The control panel of a school robot sits in a notch in the base cover's front top edge, and this part joins the two. Positions from the floor's midpoint, front at -y.

The cover is 4 mm ABS, its top at z 288. Its front face lies at y -331 at z 183 and leans back 1.5 degrees; the edge between them is R42. A groove 11 deep, 6 wide at its floor and 28 at its mouth before rounding, runs up the middle of the front and back over the top, with the 4 mm wall following it; it meets the notch's lower and rear edges, and the part must close it there. The notch is 194 wide with 7 mm corners, open from z 183 up the front and back to y -285 on top.

The panel is 186 x 116 x 2. Its outer face is centred at y -319, z 241, leans back 22.5 degrees from upright, and has M4 screws at ±85, ±50. Behind it the switches and their nuts need 150 x 76 of clear opening, with leads running on into the base.

The panel comes off for service. A child may lean on it with 200 N. The joint with the cover should look like one body. Ten a year.

This shape blends a leaning flat into a rounded cover edge, and only ten are needed a year, so I print it in PA12 and paint it with the cover's colour. No tool would pay.

It fills the notch with 0.15 mm all round for adhesive. The cover's 4 mm edge gives well over 2,000 mm² of bond, so a 200 N lean puts less than 0.1 MPa on it.

The panel lies on a sloping seat, 2 mm below its finished face. Beside it, cheeks about 3 mm thick carry on the cover's R42 profile, so the middle part of the panel's side edges is shielded and the outline runs through there. Towards its ends the seat rises out of the cover. With square edges, as wide as the notch and 2 mm past the panel at each end, it would stand 5 mm ahead of the cover's front at the lower joint and 4 mm above its top at the rear one, and at the side joints beyond the cheeks up to 9 mm ahead and 8 mm above, and wouldn't look like one body. So it is bevelled all round, from the panel's edge to the cover's surface: below, 8 mm back over 3 mm of height; above, 6 mm down over 9 mm; at the sides, up to about 2 mm further out. The bevel's corners are rounded too, since straight ones would leave steps at the notch's 7 mm corners. It ends at least 0.5 mm inside the joint, so the part meets the cover flush all round. The seat's opening is 156 x 88 mm, which passes switches and nuts and leaves a border about 15 mm wide.

That border is about 14 mm deep at the upper screws and 26 mm at the lower ones, enough for 10 mm holes that take heat-set M4 inserts. Screws can then be undone many times without wearing the nylon.

CAD program (FreeCAD, mm):

```python
"""Console."""

import math
import FreeCAD as App
import Part
from FreeCAD import Vector

SIDES = ENDS = (1, -1)  # left, right; rear, front
CORNERS = [(s, e) for s in SIDES for e in ENDS]
DRAFT = 1.5  # of the formed shells' walls
LEAN = math.tan(math.radians(DRAFT))
BOND = 0.15
ROUTED_R = 6
BASE_FRONT = -334
BASE_BACK = 321
BASE_BOTTOM = 66
BASE_TOP = 288
BASE_R = 42
CONSOLE_HALF, CONSOLE_BOTTOM, CONSOLE_BACK, CONSOLE_POCKET = 97, 183, -285, (156, 88)
PANEL_W, PANEL_H, PANEL_T, PANEL_Y, PANEL_Z, PANEL_LEAN = 186, 116, 2, -319, 241, 22.5
PANEL_SCREWS = [(s * 85, e * 50) for s, e in CORNERS]
PLAN, FACE = App.Placement(), App.Placement(Vector(), App.Rotation(Vector(1, 0, 0), 90))  # offsets run along +z and -y


def rect(w, h, r, at=(0, 0)):
    """The wire of a rounded rectangle."""
    arcs = [
        Part.makeCircle(r, Vector(at[0] + i * (w / 2 - r), at[1] + j * (h / 2 - r), 0), Vector(0, 0, 1), a, a + 90)
        for i, j, a in ((1, 1, 0), (-1, 1, 90), (-1, -1, 180), (1, -1, 270))
    ]
    lines = [
        Part.makeLine(a.valueAt(a.LastParameter), b.valueAt(b.FirstParameter))
        for a, b in zip(arcs, arcs[1:] + arcs[:1])
    ]
    return Part.Wire([edge for pair in zip(arcs, lines) for edge in pair])


def pad(plane, wire, start, end):
    solid = Part.Face(wire).extrude(Vector(0, 0, end - start))
    return solid.translated(Vector(0, 0, start)).transformed(plane.toMatrix())


def base_wall(e, z):
    """The y of the cover's rear (1) or front (-1) face at that height."""
    return (BASE_BACK if e > 0 else BASE_FRONT) - e * (z - BASE_BOTTOM) * LEAN


def console_notches(inset=0):
    """The console's notch in the cover, seen from above and from the front."""
    w, r = 2 * (CONSOLE_HALF - inset), ROUTED_R + 1 - inset
    return rect(w, 80, r, (0, CONSOLE_BACK - inset - 40)), rect(w, 130, r, (0, CONSOLE_BOTTOM + inset + 65))


PANEL = App.Placement(Vector(0, PANEL_Y, PANEL_Z), App.Rotation(Vector(1, 0, 0), 90 - PANEL_LEAN))  # the switch panel's face

seat = PANEL * App.Placement(Vector(0, 0, -PANEL_T), App.Rotation())
chin, brow = base_wall(-1, CONSOLE_BOTTOM), base_wall(-1, BASE_TOP)

profile = [
    (chin, CONSOLE_BOTTOM),
    (brow, BASE_TOP),
    (CONSOLE_BACK, BASE_TOP),
    (CONSOLE_BACK, BASE_TOP - 20),
    (chin + 18, CONSOLE_BOTTOM),
]
points = [Vector(-CONSOLE_HALF, y, z) for y, z in profile]
console = Part.Face(Part.makePolygon(points + points[:1])).extrude(Vector(2 * CONSOLE_HALF, 0, 0))
top_front = [e for e in console.Edges if e.CenterOfMass.distanceToPoint(Vector(0, brow, BASE_TOP)) < 0.01]
console = console.makeFillet(BASE_R, top_front)

# bevelled from the panel's edge to the cover's surface, just inside the joint
bevel = Part.makeLoft([
    rect(PANEL_W + 10, PANEL_H - 4, 7, (0, -1)).translated(Vector(0, 0, -16)),
    rect(PANEL_W, PANEL_H, 4),
], True)
console = console.fuse(bevel.transformed(seat.toMatrix())).removeSplitter()

from_above, from_front = console_notches(BOND)
console = console.common(pad(PLAN, from_above, -1500, 1500))
console = console.common(pad(FACE, from_front, -1500, 1500))

clearance = Part.makeBox(PANEL_W + 1, 2 * PANEL_H, 40, Vector(-(PANEL_W + 1) / 2, -PANEL_H, 0))
console = console.cut(clearance.transformed(seat.toMatrix()))
console = console.cut(pad(seat, rect(*CONSOLE_POCKET, 6), -60, 1))
for x, y in PANEL_SCREWS:  # heat-set inserts
    hole = Part.makeCylinder(5 / 2, 11, Vector(x, y, -10))
    console = console.cut(hole.transformed(seat.toMatrix()))

result = console.removeSplitter()
Part.show(result)
```
